When magnetic beads are washed in a 96-well microplate, they must stay in the wells while liquid is sucked out. This loose part lies under the microplate and holds the magnets. Heights are from its seat.

- It lies in a nest of 128.4 x 86.2 mm made for a microplate's foot of 127.76 x 85.48 mm. A sprung lever presses on one corner with up to 4.1 N, below 3.5 mm.
- It is lifted out by hand; finger notches in the long sides go down to 3 mm.
- Wells: 12 x 8, pitch 9 mm, the first 14.38 and 11.24 mm from the foot's edges. Their bottoms are round or V-shaped.
- 24 magnets, 6.35 mm in diameter and 9.5 mm long; every well needs one beside it.
- The raised needles stand at 27.0 mm. A 14.4 mm high microplate resting on the magnets must pass below them.
- Buffer salts, detergent, ethanol.
- 1,500 a year.

Each magnet stands between four wells, so 24 serve all 96 and pull the beads aside. That takes 120 accurately placed bores, and the part is milled from aluminium 6061. It is then tumbled for the hand and anodised against salts.

The foot copies a microplate's, 127.76 x 85.48 mm, so the same nest and lever hold it. At 7.62 mm high it gives the fingers 4.6 mm above the notches. A step of 116 x 73 x 3.2 mm on top goes inside the microplate's skirt; one of its corners is cut off.

Magnet and well centres are 4.5 x √2 = 6.36 mm apart. With 6.45 mm magnet seats and 5.3 mm well pockets, 0.49 mm of metal remains between them. Pockets of 6.3 mm would break through.

The seats are 8.5 mm deep, so the glued magnets stand 1 mm proud. A microplate resting on them tops out at 10.82 + 1 + 14.4 = 26.2 mm, 0.8 mm below the needles.

The part in FreeCAD (millimetres):

```python
"""Magnet plate."""

import FreeCAD as App
import Part
from FreeCAD import Vector

DOWN = Vector(0, 0, -1)
SBS_L = 127.76
SBS_W = 85.48
SBS_FLANGE = 7.62
WELL_PITCH = 9
STEP_L, STEP_W, STEP_H, STEP_KEY, PLATE_R = 116, 73, 3.2, 6, 1.6
POCKET_D = 5.3
POCKET_DEEP = 7
MAGNET_L = 9.5
MAGNET_PROUD = 1
MAGNET_SEAT = 6.45
PLATE_H = SBS_FLANGE + STEP_H


def about(middle, size):
    return middle - size / 2, middle + size / 2


def bore(x, y, z, d, depth):
    return Part.makeCylinder(d / 2, depth, Vector(x, y, z), DOWN)


MAGNET_XY = [(2 * WELL_PITCH * (i - 2.5), 2 * WELL_PITCH * (j - 1.5)) for j in range(4) for i in range(6)]
WELL_XY = [(WELL_PITCH * (i - 5.5), WELL_PITCH * (j - 3.5)) for j in range(8) for i in range(12)]
PLATE_BORES = ([bore(x, y, PLATE_H, POCKET_D, POCKET_DEEP) for x, y in WELL_XY]
               + [bore(x, y, PLATE_H, MAGNET_SEAT, MAGNET_L - MAGNET_PROUD) for x, y in MAGNET_XY]
               + [bore(x, y, SBS_FLANGE, 2.5, 4) for x in (-27, 27) for y in about(0, (SBS_W + STEP_W) / 2)])
STEP = [(-STEP_L / 2, -STEP_W / 2), (-STEP_L / 2, STEP_W / 2), (STEP_L / 2, STEP_W / 2), (STEP_L / 2, STEP_KEY - STEP_W / 2), (STEP_L / 2 - STEP_KEY, -STEP_W / 2)]

# SBS plate
plate = Part.makeBox(SBS_L, SBS_W, SBS_FLANGE, Vector(-SBS_L / 2, -SBS_W / 2, 0))
corners = [e for e in plate.Edges if abs(e.CenterOfMass.z - SBS_FLANGE / 2) < 0.01]
plate = plate.makeFillet(PLATE_R, corners)

outline = [Vector(x, y, SBS_FLANGE) for x, y in STEP[::-1]]
step = Part.Face(Part.makePolygon(outline + outline[:1])).extrude(Vector(0, 0, STEP_H))
plate = plate.fuse(step).removeSplitter()

plate = plate.cut(PLATE_BORES)  # wells 96

result = plate
Part.show(result)
```
